- Closes the back of a delivery robot's cargo body, and comes off for service.
- Datum: robot axis and floor; y rearward.
- The body's skin stands at y = 232 at 350 mm high, 178 at the waist (640 mm) and 181 near the top. The panel runs from 350 mm to the head's seam, about 921 mm high.
- Side shells end at x = ±69. Behind the seam each has a tongue 3 mm wide, its face 1.75 mm below the skin. For about 30 mm at the waist it dips to 5.5 mm, with the groove of a light band.
- Four brackets with M4 threads: x = ±45; y = 216 at 365 mm high, y = 168 at 866 mm.
- Inside, the compartment's back wall stands at y = 155.
- A speaker and warm electronics sit behind the top, around 870 mm.
- Luggage and trolleys knock it.
- The mould opens straight, along y. Painted to match. 2,000 a year.

A tall, narrow cover that's seen from behind and taken off for service: ABS, moulded with a 3.5 mm wall, painted, and held by four screws.

It's 137 mm wide, which leaves 0.5 mm seams. Along both edges the wall is thinned to 1.6 mm over the last 3 mm, and lies on the side shells' tongues, except where these dip at the waist. The seam then can't be seen through, and the edges support each other.

The panel is 571 mm tall and screwed only near its ends, so four upright ribs stiffen it from 400 to 840 mm. They're 19 mm deep, the outer two 17 mm at the waist, where all four end 0.5 mm from the compartment's wall. A knock there is passed on before the panel bends far.

The ribs thin toward their lower ends, where the wall stands further back. With the draft alone they would be up to 2.9 mm thick where they meet it there, 83% of its thickness, and sink marks would show through the paint. So they meet the wall at 1.9 to 2.1 mm, at most 60%, over their whole height.

Bosses reach in to the bracket faces, with wells for the screw heads. Seven slots, 3 x 26 mm, at 869 mm let out sound and heat. Slots, wells and ribs all lie along the mould's pull.

The model, in FreeCAD:

```python
"""Rear panel."""

import math
import FreeCAD as App
import Part
from FreeCAD import Vector

SIDES = (1, -1)
SEAM = 0.5  # between neighbouring shells
CLEAR = {3: 3.4, 4: 4.5, 5: 5.5, 6: 6.6}  # clearance holes; tapped holes are drawn at the thread's diameter
PIN_DRAFT = 0.6
BRACKET_EYE = 15
TORSO = [(292, 243, 246, -0.08), (350, 232, 232, 0), (408, 222, 217, 0.13), (466, 211, 201, 0.32), (524, 201, 189, 0.52),
         (582, 189, 181, 0.68), (640, 183, 178, 0.76), (698, 186, 178, 0.78), (756, 191, 178, 0.8), (814, 195, 179, 0.83),
         (872, 198, 180, 0.86), (930, 201, 181, 0.88), (988, 204, 182, 0.88)]
WALL = 3.5
BODY_Z = 350
NECKLINE = App.Placement(Vector(0, -180, 876), App.Rotation(Vector(1, 0, 0), math.degrees(math.atan(0.125))))  # the body's top edge
PANEL_X = 69
LAP = 3
REAR_RIB_X, REAR_RIB_Z, REAR_RIB = (20, 58), (400, 840), 19  # at the waist they end just short of the compartment's back wall
REAR_RIB_ROOT, REAR_RIB_BEND, REAR_RIB_W = 220, 582, (2.2, 3, 3)  # thickness at the root's y, at the lower end, the bend and the top; the draft leaves 1.9 to 2.1 at the wall
REAR_SCREW_X, REAR_SEAT_Y = 45, (216, 168)
PLATE_T = 4
TOP_Z = 847
TOP = TOP_Z + PLATE_T
BAY_Y = (-139, 155)


def rib(x, low, high):
    """An upright rib, drafted along y on its flanks and ends; below the bend it thins, as the wall stands further back."""
    root, tip = REAR_RIB_ROOT, BAY_Y[1] + SEAM
    lean = (root - tip) * math.tan(math.radians(PIN_DRAFT))
    sections = []
    for z, w, end in zip((low, REAR_RIB_BEND, high), REAR_RIB_W, (1, 0, -1)):
        points = [Vector(x - w / 2, root, z), Vector(x + w / 2, root, z),
                  Vector(x + w / 2 - lean, tip, z + end * lean), Vector(x - w / 2 + lean, tip, z + end * lean)]
        sections.append(Part.makePolygon(points + points[:1]))
    return Part.makeLoft(sections, True, True)


def block(x0, x1, y0, y1, z0, z1):
    return Part.makeBox(x1 - x0, y1 - y0, z1 - z0, Vector(x0, y0, z0))


def stub(at, way, d, length, draft=0):
    """A boss or hole from at along way, which widens by draft."""
    far = d / 2 + length * math.tan(math.radians(draft))
    return Part.makeCone(d / 2, far, length, at, way) if draft else Part.makeCylinder(d / 2, length, at, way)


def body_point(row, angle, inset=0):
    z, half_w, half_d, square = row

    def at(t):
        c, s = math.cos(t), math.sin(t)
        full = 1 - square + square / (c ** 8 + s ** 8) ** (1 / 8)
        return Vector(half_w * full * c, half_d * full * s, z)

    t = math.radians(angle)
    return at(t) + Vector(0, 0, 1).cross(at(t + 0.001) - at(t - 0.001)).normalize() * inset


def section(row, inset=0, start=90):
    points = [body_point(row, start + k * 360 / 32, inset) for k in range(32)]
    curve = Part.BSplineCurve()
    curve.interpolate(Points=points, PeriodicFlag=True, Parameters=[float(k) for k in range(33)])
    return Part.Wire([curve.toShape()])


def torso(inset=0, start=90):
    return Part.makeLoft([section(row, inset, start) for row in TORSO], True, False, False, 8)


def screw_well(seat, way, reach=16):
    """A boss whose end lies on a bracket, and the well and hole for its M4 screw."""
    floor = seat + way * 3
    return stub(seat, way, 14, reach, 2), [stub(floor, way, 8.6, 30, 2), stub(seat, way, CLEAR[4], 4)]


def rear_seats():
    return [Vector(x * REAR_SCREW_X, y, z + BRACKET_EYE) for y, z in zip(REAR_SEAT_Y, (BODY_Z, TOP)) for x in SIDES]


def slot(x, y, z, length, width, depth):
    """An upright slot from y along +y, centred on x and z."""
    r, h = width / 2, (length - width) / 2
    a, b = Vector(x + r, y, z - h), Vector(x + r, y, z + h)
    c, d = Vector(x - r, y, z + h), Vector(x - r, y, z - h)
    outline = Part.Wire([
        Part.LineSegment(a, b).toShape(),
        Part.Arc(b, Vector(x, y, z + h + r), c).toShape(),
        Part.LineSegment(c, d).toShape(),
        Part.Arc(d, Vector(x, y, z - h - r), a).toShape(),
    ])
    return Part.Face(outline).extrude(Vector(0, depth, 0))


inside = torso(WALL, -90)
within_wall = torso(1, -90)

panel = torso(0, -90).common(block(SEAM - PANEL_X, PANEL_X - SEAM, 100, 300, BODY_Z, 960))
panel = panel.cut(inside)
lap_body = torso(WALL / 2 - 0.15, -90)
for side in SIDES:
    x = side * PANEL_X
    panel = panel.cut(lap_body.common(block(x - LAP - SEAM, x + LAP + SEAM, 100, 300, BODY_Z - 1, 961)))  # rebates
above = block(-200, 200, 0, 600, 0, 200)
above.Placement = NECKLINE.multiply(above.Placement)
panel = panel.cut(above)

low, high = REAR_RIB_Z
rib_limit = inside.translated(Vector(0, -REAR_RIB, 0))
for x in [side * x for x in REAR_RIB_X for side in SIDES]:
    panel = panel.fuse(rib(x, low, high).common(within_wall).cut(rib_limit))

for seat in rear_seats():
    boss, wells = screw_well(seat, Vector(0, 1, 0))
    panel = panel.fuse(boss.common(within_wall))
    for well in wells:
        panel = panel.cut(well)
panel = panel.removeSplitter()

for k in range(7):
    panel = panel.cut(slot((k - 3) * 8, 170, TOP + 18, 26, 3, 20))  # lets out the speaker's sound and the head's heat

result = panel
Part.show(result)
```
